This piece carries a robot's pedestal along a covered rail. Datum: bench z = 0, rail's mid-plane y = 0, carriage's middle x = 0.

Under it are four guide blocks, 61.4 x 34 mm, centred at x = ±55, y = ±46, tops at z = 40, with M4 threads on 26 x 26 mm. The rail's floor is at z = 12; its walls reach z = 43 outside |y| = 70.

The ball nut lies on y = 0, z = 36: body 32 mm across and 35 long, flange on the -x end, four M4 on a 42 mm circle, 30° above and below the horizontal.

The pedestal, 190 mm square, sits at z = 85 on M6 screws at x = -55, 0, 55, y = ±77. Between it and the carriage runs a fixed cover, a channel 136 wide and 3 thick, top at z = 76, lips down to z = 59; it may sag or bow 2.4 mm.

Buffers meet the ends at y = ±46, z = 48. Loads: 420 N m overturning, 1,080 N thrust. Yearly need: 1,000.

The load has to pass round the cover, so the section is a low deck with a wing on each side. It is the same along the whole length, which suits an extrusion in 6061-T6; only the block seats, the nut's face and bore, and the screw holes are machined.

The deck's top at z = 51.5 leaves 7.5 mm under the cover's lips, and the wings stand 3 mm from its sides. Over the nut the deck rises to z = 57.5, under the channel's hollow. Deck and wing meet in a neck 6.5 mm thick and 176 long. If the pedestal bears on one wing's outer edge and pulls at the other's screws, 420 / 0.172 = 2.4 kN acts 27 mm from the neck's root: about 53 MPa, well within the alloy.

A central boss, 56 mm wide, surrounds the nut. The +y blocks lie against a milled edge; the other pair finds its own line. At 176 mm the carriage covers the blocks by 2.3 mm at each end, so the buffers strike it and not them. Each side has four M6 threads.

The part in build123d (millimetres):

```python
"""Carriage."""

import math
from typing import NamedTuple
from build123d import *

PITCH = {3: 0.5, 4: 0.7, 5: 0.8, 6: 1, 8: 1.25}  # ISO 261 coarse
CLEAR = {3: 3.4, 4: 4.5, 5: 5.5, 6: 6.6, 8: 9}  # ISO 273 medium
RAIL_SIDE = 43
COVER_W = 136
COVER_GAP = 3  # to each of the carriage's wings: room for the extrusion's bow
SCREW_Z = 36
GUIDE_Y = 46
BLOCK_TOP = 40
BLOCK_X = 55
BLOCK_HOLES = 26
BLOCK_W = 34
BLOCK_EDGE = 4
NUT_D = 32
NUT_LENGTH = 45
NUT_FLANGE = 10
NUT_CIRCLE = 42
CARRIAGE_LENGTH, CARRIAGE_TOP, CARRIAGE_DECK, CARRIAGE_BOSS = 176, 85, 51.5, 28
SIDE_HOLES, SIDE_HOLE_Z = (-72, -30, 30, 72), 62
PEDESTAL_W = 190
WING_Y = 77


def outline(*corners):
    """A turned half section as (radius, z, radius of the arc that ends there), from corners (diameter, z) and (diameter, z, chamfer); a negative chamfer is a radius."""
    points, spots = [], [Vector(c[0] / 2, c[1]) for c in corners]
    for k, (corner, spot) in enumerate(zip(corners, spots)):
        if len(corner) == 2:
            points.append((spot.X, spot.Y, 0))
            continue
        back, on = (spots[k - 1] - spot).normalized(), (spots[(k + 1) % len(spots)] - spot).normalized()
        size = corner[2] if corner[2] > 0 else -corner[2] / math.tan(math.radians(back.get_angle(on)) / 2)
        start, end = spot + back * size, spot + on * size
        points += [(start.X, start.Y, 0), (end.X, end.Y, math.copysign(min(corner[2], 0), back.cross(on).Z))]
    return points


def half_section(points, plane=Plane.XZ):
    with BuildSketch(plane) as sketch:
        with BuildLine():
            for start, end in zip(points[-1:] + points, points):
                RadiusArc(start[:2], end[:2], end[2]) if end[2] else Line(start[:2], end[:2])
        make_face()
    return sketch.sketch


def turned(points):
    with BuildPart() as piece:
        revolve(half_section(points), Axis.Z)
    return piece.part


def polar(radius, angles, z=0.0, down=False):
    return [Rot(0, 0, a) * Pos(radius, 0, z) * Rot(180 * down, 0, 0) for a in angles]


def grid(dx, dy, z=0.0, down=False):
    return [Pos(a * dx / 2, b * dy / 2, z) * Rot(180 * down, 0, 0) for a, b in ((1, 1), (-1, 1), (-1, -1), (1, -1))]


def frame(origin, z, x):
    return Plane(origin, x_dir=x, z_dir=z).location


def mirrored(half):
    """A section that is symmetric about its second axis, from its right half."""
    return half + [(-u, v) for u, v in reversed(half)]


class Holes(NamedTuple):
    """Like holes; each place has its z out of the mouth. kind: drilled, reamed or tapped go through; blind is tapped, dowel is reamed, pin is reamed down to the drill's point, flat is a counterbore."""
    what: str
    places: list
    d: float
    depth: float
    kind: str = "drilled"
    sink: float = 0
    fine: float = 0

    pitch = property(lambda h: h.fine or PITCH[h.d])
    drill = property(lambda h: round(h.d - h.pitch + 0.01, 1) if h.kind in ("tapped", "blind") else round(h.d - 0.2, 1) if h.kind in ("reamed", "dowel", "pin") else h.d)
    drill_depth = property(lambda h: h.depth + (3 * h.pitch if h.kind == "blind" else 1 if h.kind == "dowel" else 0))


def drills(*sets):
    """The room that sets of holes take."""
    rooms = []
    for h in sets:
        mouth = [(h.sink + 0.4, 0.2), (h.d, (h.d - h.sink) / 2)] if h.sink else [(h.d, 0.2)]
        end = [(h.drill, -h.depth), (h.drill, -h.drill_depth), (0, -h.drill_depth - 0.3 * h.drill)] if h.drill_depth > h.depth else [(0, -h.depth - 0.3 * h.drill * (h.kind == "pin"))]
        room = turned(outline((0, 0.2), *mouth, (h.d, -h.depth), *end))
        rooms += [place * room for place in h.places]
    return rooms


NUT_ANGLES = (30, 150, 210, 330)
WING_SCREWS = [Pos(x, side * WING_Y) for side in (-1, 1) for x in (-BLOCK_X, 0, BLOCK_X)]


def carriage_section(stock=0.0):
    """The guide blocks' seats are milled; the +y pair lies against a milled edge."""
    seat, edge, foot = BLOCK_TOP - stock, GUIDE_Y - BLOCK_W / 2 + stock, BLOCK_TOP - BLOCK_EDGE
    first, _, *rest = mirrored([(CARRIAGE_BOSS, 15), (CARRIAGE_BOSS, seat), (COVER_W / 2, seat), (COVER_W / 2, RAIL_SIDE + 2), (PEDESTAL_W / 2, RAIL_SIDE + 2), (PEDESTAL_W / 2, CARRIAGE_TOP),
                                (COVER_W / 2 + COVER_GAP, CARRIAGE_TOP), (COVER_W / 2 + COVER_GAP, CARRIAGE_DECK), (CARRIAGE_BOSS, CARRIAGE_DECK), (CARRIAGE_BOSS - 6, CARRIAGE_DECK + 6)])
    return [first, (CARRIAGE_BOSS, foot - 1), (edge, foot), (edge, seat), *rest]


def along_rail(x, y=0.0, z=SCREW_Z, way=1):
    return frame((x, y, z), (way, 0, 0), (0, way, 0))


def profile(section, length, *holes):
    with BuildPart() as piece:
        with BuildSketch(Plane.YZ):
            Polygon(*section, align=None)
        extrude(amount=length / 2, both=True)
        add(drills(*holes), mode=Mode.SUBTRACT)
    return piece.part


NUT_SEAT = along_rail(-CARRIAGE_LENGTH / 2, way=-1)


def carriage_holes():
    return (Holes("guide block screws", [b * p for b in grid(2 * BLOCK_X, 2 * GUIDE_Y) for p in grid(BLOCK_HOLES, BLOCK_HOLES, CARRIAGE_DECK)], CLEAR[4], CARRIAGE_DECK - BLOCK_TOP),
            Holes("pedestal screws", [Pos(0, 0, CARRIAGE_TOP) * p for p in WING_SCREWS], 6, 17, "blind"),
            Holes("nut screws", [NUT_SEAT * p for p in polar(NUT_CIRCLE / 2, NUT_ANGLES)], 4, 12, "blind"),
            Holes("side threads", [frame((x, side * PEDESTAL_W / 2, SIDE_HOLE_Z), (0, side, 0), (1, 0, 0)) for side in (-1, 1) for x in SIDE_HOLES], 6, 9, "blind"))


with BuildPart() as carriage:
    add(profile(carriage_section(), CARRIAGE_LENGTH, *carriage_holes()))
    with Locations(NUT_SEAT):
        CounterBoreHole(NUT_D / 2 - 1, NUT_D / 2, NUT_LENGTH - NUT_FLANGE + 2)

result = carriage.part
```
